We need a piston for the pulling cylinder that balances a robot's arm. Oil presses on its rod side only; the far side is dry and open to the air.

The steel barrel is honed to 63 mm. Take the rod's shoulder as the datum. The rod is 32 mm thick up to there. Then follows a 21 mm undercut, 5 long, and an M24x2 thread from 5 to 29 mm. A 21 x 2 O-ring lies in the undercut and has to keep oil out of the thread. The piston seal, which includes a guide ring, needs a groove 53 mm in diameter and 8 wide. At the ends of the stroke there is room for a piston up to 35 mm long.

The force is 31 kN in daily work and 49 kN at most. 1,500 pieces a year.

Oil pushes the piston away from the rod's shoulder, so the thread carries the full force. I make the piston 30 mm long, which covers all 24 mm of the rod's thread. At 49 kN the shear there is about 49,000 / (π × 22.7 × 24 / 2) = 57 MPa.

Continuously cast iron is dense enough to hold oil and runs well against a honed steel bore, should the piston touch it. It is turned from bar. At 62.9 mm it has 0.05 mm of play all round, and the guide ring keeps it centred.

The seal's groove lies in the middle, from 11 to 19 mm, with solid lands on both sides. At the rod's shoulder the bore is 24.2 mm for the first 5 mm. Over the 21 mm undercut that leaves 1.6 mm for the 2 mm O-ring, a squeeze of 20 %.

The model, in FreeCAD:

```python
"""Piston."""

import FreeCAD as App
import Part
from FreeCAD import Vector

LEAD_IN = 0.5
BORE_D = 63
PISTON_L = 30

outside = (BORE_D - 0.1) / 2
undercut = 24.2 / 2
thread = 24 / 2  # an O-ring in the rod's undercut seals the thread
groove = 53 / 2

# Corners (radius, height), up the bore and down the outside
points = [
    (undercut + LEAD_IN, 0),
    (undercut, LEAD_IN),
    (undercut, 5),
    (thread, 5),
    (thread, PISTON_L),
    (outside - LEAD_IN, PISTON_L),
    (outside, PISTON_L - LEAD_IN),
    (outside, 19),
    (groove, 19),
    (groove, 11),
    (outside, 11),
    (outside, LEAD_IN),
    (outside - LEAD_IN, 0),
]
outline = Part.makePolygon([Vector(r, 0, z) for r, z in points + points[:1]])
piece = Part.Face(outline).revolve(Vector(0, 0, 0), Vector(0, 0, 1), 360)

result = piece
Part.show(result)
```
